- Holds a magnetic angle sensor over the end of a boat's rudder stock.
- Datum: the stock's axis at the top of a 10 mm plastic shelf.
- A magnet on the stock ends 43.5 mm up.
- The sensor has an M16 x 1.5 thread reaching 11.5 mm below its shoulder. Its face should be 3 mm from the magnet.
- A lever on the stock, with a hub 36 mm across, turns below 32 mm. The link at its end reaches 48 mm up, beyond 45 mm to port.
- The shelf offers two M5 threads, 90 mm to starboard and 22 mm apart, within reach of the hatch.
- No load but the 25 g sensor and vibration.
- Salty, damp air.
- 10 needed a year.

The gap sets the height. The magnet ends at 43.5 mm; add 3 mm of air and 11.5 mm of thread, and the sensor's shoulder must sit at 58 mm. With 4 mm sheet the arm's underside is at 54 mm, clear of lever and link.

The bracket is a strip 40 mm wide, laser-cut from aluminium 5052-H32, bent twice and anodised. Aluminium is not magnetic, so it leaves the sensor's field alone.

The foot lies to starboard, away from the link, where a key reaches its screws from the hatch. The riser stands 62 mm from the axis and so clears the lever's hub. The arm runs 18 mm past the axis to surround the sensor's hole.

That hole is tapped M16 x 1.5, so the sensor screws in down to its shoulder and needs no nut in the narrow space below.

The part in CadQuery (millimetres):

```python
"""Encoder bracket."""

import cadquery as cq

SIDES = (-1, 1)  # forward, aft: x points to port and y aft
CLEAR = {3: 3.4, 4: 4.5, 5: 5.5, 6: 6.6, 8: 9}  # clearance holes
GLAND_D = 16  # the sensor's thread, M16 x 1.5
WING_T = 4
WING_R = 5
SENSOR_X, SENSOR_W, SENSOR_RISE = (18, -62, -102), 40, 54  # tip, riser and heel of the encoder bracket, from the stock; its foot stands to starboard, under the hatch
SENSOR_HOLES = [(-90, s * 11) for s in SIDES]
stations = SENSOR_X
rise = SENSOR_RISE
width = SENSOR_W
t = WING_T
r = WING_R
top_holes = [([(0, 0)], GLAND_D)]
foot_holes = [(SENSOR_HOLES, CLEAR[5])]

tip, riser, heel = stations
left, right = riser - t / 2, riser + t / 2
Nearest = cq.selectors.NearestToPointSelector
bracket = (
    cq.Workplane("XZ")
    .polyline([
        (heel, 0), (right, 0), (right, rise), (tip, rise),
        (tip, rise + t), (left, rise + t), (left, t), (heel, t),
    ])
    .close()
    .extrude(width / 2, both=True)
    .edges(Nearest((left, 0, t)) + Nearest((right, 0, rise)))
    .fillet(r)
    .edges(Nearest((right, 0, 0)) + Nearest((left, 0, rise + t)))
    .fillet(r + t)
)
for holes, z in ((top_holes, rise), (foot_holes, 0)):
    for places, d in holes:
        bracket = bracket.cut(
            cq.Workplane("XY", origin=(0, 0, z)).pushPoints(places).circle(d / 2).extrude(t)
        )

result = bracket
```
